The cross beam of an engine stand's rear frame drops by 100 mm in the middle, where outer tubes lie lapped on a lower one, all 75 mm wide and 100 mm high with a 6 mm wall. Each tube ends there in a 45 degree cut, which leaves a slanted open mouth of 75 x 141 mm, and this piece closes one such mouth. The frame is pushed sideways on the road, so up to 4 kN m of bending has to pass each lap; it stands in the rain, and 160 pieces a year are needed.

This is more than a lid. At the slanted cut the tube's outer wall stops, and its force has to get down to the other tube. A plate welded across the mouth gives it a straight way, where the side walls would otherwise carry it alone.

With 4 kN m in the tube, that wall carries about 32 kN. Turned through 45 degrees this is 45 kN, and over 71 x 6 mm it makes about 105 MPa, even if the side walls help with nothing. So 6 mm of S355, the tube's own wall, will do.

The plate is 71 x 134 mm: 2 mm inside the mouth at each side and nearly 4 mm at each end, as a step for the weld all round. The 8 mm corners stay on the tube's rounded ones.

It is cut by laser and painted after welding.

CAD program (OpenSCAD, mm):

```openscad
// Mitre cover.

$fn = 96;

FRAME_BEAM = [75, 100, 6];
THIN = 6;

width = FRAME_BEAM[0] - 4;
height = 134;
corner_r = 8;

rotate([90, 0, 0])
    linear_extrude(height = THIN, center = true)
        offset(r = corner_r)
            square([width - 2 * corner_r, height - 2 * corner_r], center = true);
```
